When a robot's sprung wheel rides over a bump, the tail of its swing arm rises and must land on a rubber buffer. This part holds that buffer.

Requirements:
- The buffer hangs down. It is 20 mm in diameter, with an M6 stud 6 mm long. Its axis is 25 mm from the outer face of a mild steel frame wall 4 mm thick.
- Datum for heights: the buffer's seat. The wall has a large cut-out from 14 mm above it, and a battery tray lies over the place at the same height.
- A lip of that tray hangs 55 mm out from the wall.
- Worst blow: 800 N upward on the buffer, shock included.
- The wall may be slotted. No other frame plate is near.
- Dry indoor use; yearly number 120.

Only 14 mm is free above the buffer's seat, which leaves little height for a folded bracket or a nut. A flat cantilever plate is what fits: 6 mm S235, laser cut and welded to the wall.

Its thickness equals the stud's length, so the buffer screws into a tapped hole and nothing stands out on top. That leaves 8 mm to the battery tray. The plate reaches 35 mm from the wall, exactly to the buffer's outer edge, and stays 20 mm clear of the tray's lip.

Along the wall it is 40 mm long. The worst blow gives 800 × 25 / (40 × 6² / 6) = 83 MPa at the weld, about a third of the steel's yield. A tab 20 mm long passes through the wall and sets the height, which decides where the arm stops. The thread is masked before the frame is coated.

CAD program (build123d, mm):

```python
"""Stop shelf."""

from functools import cache
from build123d import *

WALL_T = 4
PLATE_T = 6
WALL_X = 174
AXLE_Y = 30
ARM_IN = 193
BUFFER_Y = -68
BUFFER = (20, 15)
BUFFER_X, BUFFER_OUT = ARM_IN + BUFFER[0] / 2, ARM_IN + BUFFER[0]
CUT = Mode.SUBTRACT


def outline(points, radius=0, plane=Plane.XY):
    """A sketch of straight sides, with rounded corners."""
    with BuildSketch(plane) as sketch:
        area = sum(a[0] * b[1] - a[1] * b[0] for a, b in zip(points, points[1:] + points[:1]))
        Polygon(*(points if area > 0 else points[::-1]), align=None)
        if radius:
            fillet(sketch.vertices(), radius)
    return sketch.sketch


def circles(diameter, points=((0, 0),), plane=Plane.XY):
    """A sketch of round holes."""
    with BuildSketch(plane) as sketch:
        with Locations(*points):
            Circle(diameter / 2)
    return sketch.sketch


def pierce(sketch, depth=8):
    """Cuts a sketch through the wall that it lies on."""
    extrude(sketch, amount=depth, both=True, mode=CUT)


def tabs(width, height, points):
    with BuildSketch() as sketch:
        with Locations(*points):
            Rectangle(width, height)
    return sketch.sketch


STOP_TAB = (AXLE_Y + BUFFER_Y, 20)


def side_shelf(front, rear, out, thickness, tab, thread, at):
    x = WALL_X + WALL_T
    with BuildPart() as shelf:
        extrude(outline([(x, front), (out - 6, front), (out, front + 6), (out, rear), (x, rear)]), thickness)
        extrude(tabs(2 * WALL_T, tab[1], [(x, tab[0])]), thickness)
        pierce(circles(thread, [at]))
    return shelf.part


@cache
def make_stop_shelf():
    y = AXLE_Y + BUFFER_Y
    return side_shelf(y - 24, y + 16, BUFFER_OUT, PLATE_T, STOP_TAB, 6, (BUFFER_X, y))


result = make_stop_shelf()
```
